We need the upright that backs the fixed bearing of the traverse screw on a rail grinding gantry. It stands between two horizontal square tubes, each 60 mm wide.

Datum: the lower tube's top face and the upright's own centre line.
- The upper tube's underside is at 180 mm.
- The screw's axis runs along the tubes at 98 mm height, 40 mm in front of their front faces.
- The bearing support sits on a 6 mm pad against the upright. Its four M6 screws come through at heights 63 and 133 mm, 2 mm left and 17 mm right of the centre line.

The screw pushes or pulls with 5.4 kN. Outdoor use. Five a year.

The upright must carry a push that acts well in front of it, so it is twisted as well as bent. I use 60 x 60 x 3 square tube in S235: a closed section resists twist, and its faces lie flush with the beams.

The force acts 70 mm from the tube's centre, which makes 378 N m. Half goes to each end: 189,000 / (2 x 57² x 3) = 10 MPa. Bending between welded ends adds 5,400 x 180 / 8 / 12,400 = 10 MPa.

The tube is sawn square to 180 mm. Four M6 threads go through the front wall only. They are made in line with the pad's threads after welding, so each screw holds in 6 mm of pad and 3 mm of wall. The hole 17 mm off centre still lies on the flat, which ends at 24 mm.

A 4 mm vent goes through the rear wall, on the centre line at 90 mm height. The beams close both ends of the tube and the threads come only after welding, so without the vent the hot gas would blow out through the last seam. It is drilled before the tube is welded in.

The model, in build123d:

```python
"""Support upright, drawn lying down: x runs up it from the lower tube's top face, -y is its front, and z points left as seen from the front."""

import math
from collections import namedtuple
from build123d import *

TUBE, TUBE_WALL, BEAM_WALL, TUBE_R = 60, 3, 5, 6  # the two guide beams are thicker, to take threads
FACE_Y = -TUBE / 2
LOWER_Z = 410
UPPER_Z = 650
BAY_Z = LOWER_Z + TUBE / 2
SUPPORT_UPRIGHT_X = 505
LOWER_BAY = UPPER_Z - LOWER_Z - TUBE
SCREW_Z = 538
SUPPORT_BOLTS = 70
BK_X = 495
X = Vector(1, 0, 0)
Y = Vector(0, 1, 0)
PITCH = {3: 0.5, 4: 0.7, 5: 0.8, 6: 1, 8: 1.25, 10: 1.5, 12: 1.75, 16: 2}
CLEARANCE = {3: 3.4, 4: 4.5, 5: 5.5, 6: 6.6, 8: 9, 10: 11}
COUNTERBORE = {4: 8, 5: 9, 6: 11, 8: 14, 10: 17}


def facing(at, way, x_dir=None):
    """A place with its z along way."""
    return Plane(origin=at, z_dir=way, x_dir=x_dir or (X if abs(Vector(way).X) < 0.5 else Y)).location


def grid(xs, ys, z=0):
    return [(x, y, z) for x in xs for y in ys]


Bore = namedtuple("Bore", "kind d at along depth blind sink", defaults=(False, 0))


def bores(kind, d, points, along, depth, blind=False, sink=0):
    """Holes of one kind: drill, ream, tap, sunk (counterbored for a cap screw) or csk (countersunk)."""
    return [Bore(kind, d, Vector(p), along, depth, blind, sink) for p in points]


def tap_drill(d):
    return round(d - PITCH[d] + 0.001, 1)


def drilled_depth(hole):
    return hole.depth + (3 * PITCH[hole.d] if hole.kind == "tap" and hole.blind else 0)


def bore(holes):
    """Cuts the holes from the part that is being built."""
    cutters = []
    for h in holes:
        r = (CLEARANCE[h.d] if h.kind in ("sunk", "csk") else h.d) / 2
        mouth = {"sunk": [(COUNTERBORE.get(h.d, 0) / 2, 0), (COUNTERBORE.get(h.d, 0) / 2, h.sink), (r, h.sink)],
                 "csk": [(1.12 * h.d, 0), (r, 1.12 * h.d - r)]}.get(h.kind, [(r, 0)])
        wall, end = [*mouth, (r, h.depth)], drilled_depth(h)
        if h.kind == "tap" and h.blind:
            r = tap_drill(h.d) / 2
            wall += [(r, h.depth), (r, end)]
        outline = Wire.make_polygon([(a, 0, b) for a, b in [(0, 0), *wall, (0, end + 0.6 * r * h.blind)]])
        cutters.append(facing(h.at, h.along) * Solid.revolve(Face(outline), 360, Axis.Z))
    add(cutters, mode=Mode.SUBTRACT)


Tube = namedtuple("Tube", "start end bevels holes wall", defaults=((0, 0), (), TUBE_WALL))
SUPPORT_TAPS = grid((-SUPPORT_BOLTS / 2, SUPPORT_BOLTS / 2), (8, 27))  # across the screw, along it


def wall_taps(d, points, along, wall=BEAM_WALL):
    return bores("tap", d, points, along, wall + 1)


def vent(x):
    return bores("drill", 4, [(x, -FACE_Y, 0)], -Y, TUBE_WALL + 1)  # lets the welding gas out, so it is drilled before welding


SUPPORT_UPRIGHT = Tube(0, LOWER_BAY, holes=wall_taps(6, [(SCREW_Z + across - BAY_Z, FACE_Y, SUPPORT_UPRIGHT_X - BK_X - along) for across, along, _ in SUPPORT_TAPS], Y, TUBE_WALL) + vent(LOWER_BAY / 2))
tube = SUPPORT_UPRIGHT

reach = [TUBE / 2 * math.tan(math.radians(a)) for a in tube.bevels]
with BuildPart() as part:
    with BuildSketch(Plane.YZ.offset(tube.start - TUBE)):
        RectangleRounded(TUBE, TUBE, TUBE_R)
        RectangleRounded(TUBE - 2 * tube.wall, TUBE - 2 * tube.wall, TUBE_R - tube.wall, mode=Mode.SUBTRACT)
    extrude(amount=tube.end - tube.start + 2 * TUBE)
    with BuildSketch(Plane.XZ):
        Polygon((tube.start - 2 * reach[0], -TUBE), (tube.end - 2 * reach[1], -TUBE), (tube.end + 2 * reach[1], TUBE), (tube.start + 2 * reach[0], TUBE), align=None)
    extrude(amount=TUBE, both=True, mode=Mode.INTERSECT)
    if tube.holes:
        bore(tube.holes)

result = part.part
```
